In a vacuum chamber, this arm stands out level from an upright flange and carries a wafer stage. x is from the middle, positive to the right as one faces the flange, y forward from the flange's face, z from the middle of the joint.

- Flange: M6 clearance holes at x 0 and ±26, and 4 mm pins at x ±40, all at z 0.
- Stage plate: rests at z 10, up to y 142; M3 screws at x ±30, y 130 and x ±45, y 71.5.
- Cable clips: M4 in upright faces at x ±50, y 33, 78 and 123, z 3.5; M2 on top at x -38, y 29.5, and below at x ±28, y 49.
- A 3 mm transit screw passes upward at x 33.5, y 89.
- Load: 17 N, up to 100 mm from the flange. Sag under 0.005 mm.
- Room below: to z -20, less 6 mm for cables.
- 1e-6 mbar, bake 80 °C. Make 20 a year.

Sag decides the section. A solid bar of aluminium 6061, 100 mm wide and 20 mm thick, bends 17 x 100³ / (3 x 69,000 x 66,700) = 0.0012 mm. That is well inside the limit, so nothing is hollowed out and the milling stays simple.

The 20 mm also leaves 7 mm of metal above and below each M6 thread in the rear face. These threads are 13 mm deep. A rib below, 72 mm wide and 3 mm high, adds stiffness and carries the two lower cable clips.

The sides lie at x ±50, where the clips need them. The front corners are cut off by 10 mm. All threads and both pin holes are blind, so their screws and pins must be vented; only the transit screw's hole, 3.4 mm wide, goes right through. The metal is left bare and cleaned for vacuum.

The part in CadQuery (millimetres):

```python
"""Base. Here y runs toward the flange, whose face is y = 81, and z = 0 lies 10 below the middle of the joint."""

import cadquery as cq

PITCH = {2: 0.4, 3: 0.5, 4: 0.7, 6: 1}
CLEAR = {2: 2.4, 3: 3.4, 4: 4.5, 6: 6.6}
M2_DEEP = 5
M6_DEEP = 13
PRESS = 0.02
DOWEL, DOWEL_DEEP = 4, 7
STACK_Y = -93
FLANGE_T = 12
BASE_W, BASE_H, BASE_Z, BASE_FRONT, BASE_CHAMFER, RIB_W, RIB_H = 100, 20, 43, -61, 10, 72, 3
PLATE_THREAD, CLIP_THREAD = 8, 7
BASE_BACK = -STACK_Y - FLANGE_T
BASE_SCREWS, BASE_DOWELS = (-26, 0, 26), (-40, 40)  # base and flange are two pieces, so that a tool reaches the counterbores in the flange's front
TRANSIT = (33.5, -8)
CLIP_YS = (-42, 3, 48)
CLIP_Z = 56.5
X_LOOP_X = -38  # a loop of cable rolls behind the stage plate, from the clip on top of the base
BASE_CLIP, RIB_CLIPS = (X_LOOP_X, 51.5), [(x, 32) for x in (-28, 28)]  # the cables cross under the rib
PLATE_SCREWS = [(s * x, y) for s in (-1, 1) for x, y in ((30, -49), (45, 9.5))]
BASE_OUTLINE = [(BASE_W / 2 - BASE_CHAMFER, BASE_FRONT), (BASE_W / 2, BASE_FRONT + BASE_CHAMFER),
                (BASE_W / 2, BASE_BACK)]


def both_halves(right):
    return right + [(-x, y) for x, y in reversed(right)]


def bore(body, plane, points, d, depth):
    return body.copyWorkplane(cq.Workplane(plane)).pushPoints(points).hole(d, depth)


def tapped(body, plane, points, m, depth):
    """A blind thread, drilled three pitches deeper."""
    body = bore(body, plane, points, m, depth)
    return bore(body, plane, points, m - PITCH[m], depth + 3 * PITCH[m])


top = cq.Plane(origin=(0, 0, BASE_H), xDir=(1, 0, 0), normal=(0, 0, 1))
bottom = cq.Plane(origin=(0, 0, -RIB_H), xDir=(1, 0, 0), normal=(0, 0, -1))
back = cq.Plane(origin=(0, BASE_BACK, BASE_H / 2), xDir=(1, 0, 0), normal=(0, 1, 0))

base = (
    cq.Workplane("XY")
    .polyline(both_halves(BASE_OUTLINE))
    .close()
    .extrude(BASE_H)
    .moveTo(0, (BASE_FRONT + BASE_BACK) / 2)
    .rect(RIB_W, BASE_BACK - BASE_FRONT)
    .extrude(-RIB_H)
)
base = tapped(base, top, PLATE_SCREWS, 3, PLATE_THREAD)
base = tapped(base, top, [BASE_CLIP], 2, M2_DEEP)
base = tapped(base, bottom, [(x, -y) for x, y in RIB_CLIPS], 2, M2_DEEP)  # seen from below, y is reversed
base = bore(base, top, [TRANSIT], CLEAR[3], BASE_H + RIB_H)
base = bore(base, back, [(x, 0) for x in BASE_DOWELS], DOWEL - PRESS, DOWEL_DEEP)
base = tapped(base, back, [(x, 0) for x in BASE_SCREWS], 6, M6_DEEP)
for s in (-1, 1):
    side = cq.Plane(origin=(s * BASE_W / 2, 0, CLIP_Z - BASE_Z), xDir=(0, 1, 0), normal=(s, 0, 0))
    base = tapped(base, side, [(y, 0) for y in CLIP_YS], 4, CLIP_THREAD)

result = base
```
